Four brittle magnet quarters, 45 mm across and 12 mm thick, sit on a steel disc of the same diameter and travel 25 mm into and out of a greased 47.3 mm aluminium pocket, at 5 to 70 °C; they need a guard round their sides that doesn't lead the field from pole to pole. Measured back from the magnets' face, their rim begins at 0.94 mm, the disc at 12.05 mm, and a 46.2 mm rim on the disc, which the guard is pushed against and bonded, at 16.05 mm. When the head is fully forward, the pocket's R2 corner reaches back to 2.3 mm, and as guide bands wear the head may enter off centre. Yearly need: 1,200.

Steel would short-circuit the poles, so this is brass. Turning from tube in one chucking keeps bore and outside concentric at little waste.

The bore is 45.1 mm, which leaves a 0.05 mm bond line all round. A wall of 0.7 mm makes the outside 46.5 mm, so the head clears the pocket by 0.4 mm a side.

At 14.5 mm long, it reaches from the disc's rim to 1.55 mm behind the magnets' face. That covers nearly all of their sides and also laps 4 mm of the disc, which joins magnets and steel.

The nose tapers at 15° over 1.5 mm. That adds room at the pocket's round corner, and a head that has sunk on worn bands is led in and not caught on the edge. A 1 mm lead-in in the rear end of the bore helps it over the magnets without scraping off the adhesive.

The model, in build123d:

```python
"""Magnet sleeve. Bonded round the magnets and the yoke. It clears the greased pocket by 0.4; if the bands wear, its tapered nose leads it in.
z = 0 is the nose's end, 1.55 behind the magnets' face, and z points to the rear."""

import math
from build123d import *

RAMP_ANGLE = 15  # of lead-ins that must not lock
MAGNET_D = 45
SLEEVE_WALL = 0.7
SLEEVE_L = 14.5  # ends behind the magnets' face, clear of the pocket's corner
SLEEVE_RAMPS = (1.5, 1)  # lengths of the taper on its nose and of the lead-in in its rear end
GLUE = 0.05  # bond line
SLEEVE_BORE = MAGNET_D + 2 * GLUE
SLEEVE_D = SLEEVE_BORE + 2 * SLEEVE_WALL


def flare(length, angle=RAMP_ANGLE):
    """What a lead-in of that length takes off the radius."""
    return length * math.tan(math.radians(angle))


def turned(points):
    """A solid of revolution about z through (radius, z) points."""
    with BuildPart() as body:
        with BuildSketch(Plane.XZ):
            with BuildLine():
                Polyline(*points, close=True)
            make_face()
        revolve(axis=Axis.Z)
    return body.part


(nose, lead), inner, outer = SLEEVE_RAMPS, SLEEVE_BORE / 2, SLEEVE_D / 2

result = turned([(inner, 0), (outer - flare(nose), 0), (outer, nose), (outer, SLEEVE_L), (inner + flare(lead), SLEEVE_L), (inner, SLEEVE_L - lead)])
```
